- A round cap in a second colour that marks elbows and ankles on a toy robot.
- It sits on a flat, round boss of the limb: 18.6 across at the elbows, about 25 at the ankles. The same cap must suit both.
- At the elbows the flat is clear only to 8.0 from its middle. Toward the shoulder it is cut off there, to let that joint turn; toward the hand a raised panel begins at about the same distance, and stands some 0.2 over the flat at 9.
- Datum: that flat. In its middle is a 4.0 hole through a wall at least 1.3 thick. Behind the elbow's wall run lamp leads, which nothing may touch.
- Limbs are ABS.
- Outward room: 4 mm.
- It is handled all the time and falls with the toy from 1 m. No edge may catch a fingernail.
- Six to a robot, so 1,200,000 a year, fitted by hand.

The cap is 15.5 across, which suits both joints. The elbows set this size, for their flat is clear only to 8.0 mm from the middle; the cap's 7.75 mm radius ends 0.25 mm short of the cut. A cap of 18 suits the ankles, but at the elbows its 9 mm radius overhangs by 1.0 mm toward the shoulder, where a fingernail can get under it, and toward the hand it rides up on the panel by some 0.2. It is round and needs no turning to a mark, which helps when 1.2 million are placed by hand.

It is moulded in ABS like the limbs, so that solvent cement can join them. A peg of 3.94 mm centres it in the 4.0 hole. The peg is 1.3 long, as long as the thinnest wall is thick, so it can't reach the leads.

The body is 2 mm high with a 1.2 mm radius round the top, which gives a fingernail little to pull on, as the rim lies on the limb all the way round. A small raised disc adds 0.6. Underneath, a ring 0.8 deep is hollowed out and the peg is cored. That keeps the plastic thin enough not to sink on the visible face, and leaves a flat rim to rest on the limb.

CAD program (FreeCAD, mm):

```python
"""Joint cap."""

import FreeCAD as App
import Part
from FreeCAD import Vector

LIMB_WALL = 1.3
PLAY = 0.06
CAP_D, CAP_H, PEG_D, PEG_L = 15.5, 2, 4, LIMB_WALL  # the elbow's flat is clear only to 8.0 from its middle

cap = Part.makeCone(CAP_D / 2, CAP_D / 2 - 0.15, CAP_H)
cap = cap.makeFillet(1.2, [e for e in cap.Edges if e.CenterOfMass.z > CAP_H - 0.01])

boss = Part.makeCone(4.2, 3.8, 0.6, Vector(0, 0, CAP_H))
peg = Part.makeCylinder((PEG_D - PLAY) / 2, PEG_L + 0.4, Vector(0, 0, 0.4 - PEG_L))
peg_tip = Part.makeCone(PEG_D / 2 - 0.3, (PEG_D - PLAY) / 2, 0.4, Vector(0, 0, -PEG_L))
cap = cap.multiFuse([boss, peg, peg_tip]).removeSplitter()

bore = Part.makeCone(0.95, 0.85, PEG_L + 0.8, Vector(0, 0, -PEG_L))
groove = Part.makeCone(CAP_D / 2 - 1.3, CAP_D / 2 - 1.8, 0.8).cut(
    Part.makeCone(PEG_D / 2 + 0.6, PEG_D / 2 + 0.8, 0.8)
)
cap = cap.cut(bore).cut(groove).removeSplitter()

result = cap
Part.show(result)
```
